A small carriage on a profile rail is thrown from one end of its way to the other by a solenoid, many times an hour. Design the cushion that stops it at each end.

Datum is the top of the plate on which the rail lies, and the rail's middle. The rail is 24 mm wide and 8.5 mm high. The carriage's block is 40 mm wide and reaches from 3.4 to 14 mm above the plate. Behind the cushion stands a steel plate, 72 mm wide, from 0.5 to 16 mm high. In its end position the block stands 11.8 mm from that plate, and the rail's end 12 mm from it.

The solenoid gives at most 0.6 N m over 63°, so no blow exceeds 0.66 J. The carriage crosses its 74 mm in about 0.3 s. It must not crumble in a clean room. Two vehicle trucks with two ends each: 1200 a year.

Polyurethane takes repeated blows without crumbling and can be cut from sheet with a simple steel-rule die, which suits 1200 a year better than a mould.

I use 12 mm sheet. The carriage's end position leaves 11.8 mm, so the block meets the rubber 0.2 mm before it. To press the block's 270 mm² in by that much takes 3.6 × 270 × 0.2 / 12 = 16 N even in soft rubber of 60 Shore A (3.6 MPa), and the solenoid gives only 0.66 J / 74 mm = 9 N on average. So the block comes to rest 0.1 to 0.2 mm short of its end position. The solenoid is bistable and holds it against the rubber, so it doesn't rattle. The outline is 72 mm wide and 15.5 mm high, the same as the plate behind, which supports it all over and gives the full face for gluing.

A notch 26 mm wide is cut up to the rail's height of 8.5 mm. The rail ends in the same plane as the cushion's face; with 1 mm free on each side, though none above, a rail that is slightly long enters the notch and doesn't push the cushion off its plate. The block still strikes rubber beside the rail and above it.

CAD program (FreeCAD, mm):

```python
"""Buffer. The rail's middle lies at x = y = 0, and the top of the plate under it at z = 116."""

import FreeCAD as App
import Part
from FreeCAD import Vector

RAIL_PLATE_X = 36
RAIL_PLATE_TOP = 116
BUFFER_Y = (67, 79)
BUFFER_TOP = 132
RAIL_W = 24
RAIL_H = 8.5


def both(value, about=0):
    return (about - value, about + value)


def block(xs, ys, zs):
    return Part.makeBox(xs[1] - xs[0], ys[1] - ys[0], zs[1] - zs[0], Vector(xs[0], ys[0], zs[0]))


def make_buffer():
    buffer = block(both(RAIL_PLATE_X), BUFFER_Y, (RAIL_PLATE_TOP + 0.5, BUFFER_TOP))
    rail = block(both(RAIL_W / 2 + 1), BUFFER_Y, (RAIL_PLATE_TOP, RAIL_PLATE_TOP + RAIL_H))
    return buffer.cut(rail)


result = make_buffer()
Part.show(result)
```
